- Eight of these columns join the base and top plates of a small quadcopter frame, 30 mm apart. That makes 8,000 a year.
- An M3 screw enters each end through a plate. It reaches 5.5 mm into the lower end and 6.0 mm into the upper.
- Two camera plates stand between the same plates. Their shoulders measure 30.1 mm, held to ±0.03, and tightening the columns must always squeeze them.
- The edge of a camera plate stands 3.0 mm from the axis of the nearest column.
- The battery presses on the top plate with 60 N, mostly over four columns: about 15 N each.
- Used outdoors and in sight; every gram counts.

The squeeze on the camera plates sets the tolerance. At 30 mm ±0.03 the column is always 0.04 to 0.16 mm shorter than the shoulders.

It is turned from 7075-T6 aluminium, which gives strong threads at low mass, and black anodised against the weather.

The ends are 5.2 mm in diameter, so the nearest camera plate is cleared by 0.4 mm. Between them the body curves in to a 4.2 mm waist. There the section is solid, and 15 N on 13.9 mm² is only about 1 MPa. The waist saves mass without thinning the threaded ends much: about 0.8 mm of wall is left where the thread stops.

Both ends are tapped M3 to 7 mm, 1 mm more than the longer reach, in holes drilled 8.5 mm deep. A 3.4 mm countersink starts the screw. Both ends are alike, so the column fits either way up.

CAD program (build123d, mm):

```python
"""Standoff."""

import math
from build123d import *

M3 = 3
M3_TAP_DRILL = 2.5
STANDOFF_L, STANDOFF_D, STANDOFF_WAIST, STANDOFF_END = 30, 5.2, 4.2, 2
STANDOFF_THREAD, STANDOFF_DRILLED, STANDOFF_MOUTH, STANDOFF_EDGE = 7, 8.5, 3.4, 0.2

r, edge, top = STANDOFF_D / 2, STANDOFF_EDGE, STANDOFF_L
point = M3_TAP_DRILL / 2 / math.tan(math.radians(59))
bore = [(0, STANDOFF_DRILLED + point), (M3_TAP_DRILL / 2, STANDOFF_DRILLED), (M3_TAP_DRILL / 2, STANDOFF_THREAD), (M3 / 2, STANDOFF_THREAD),
        (M3 / 2, (STANDOFF_MOUTH - M3) / 2), (STANDOFF_MOUTH / 2, 0)]
end = [*bore, (r - edge, 0), (r, edge), (r, STANDOFF_END)]
with BuildPart() as standoff:
    with BuildSketch(Plane.XZ):
        with BuildLine():
            Polyline([(x, top - z) for x, z in reversed(end)] + end)
            ThreePointArc((r, STANDOFF_END), (STANDOFF_WAIST / 2, top / 2), (r, top - STANDOFF_END))
        make_face()
    revolve(axis=Axis.Z)

result = standoff.part
```
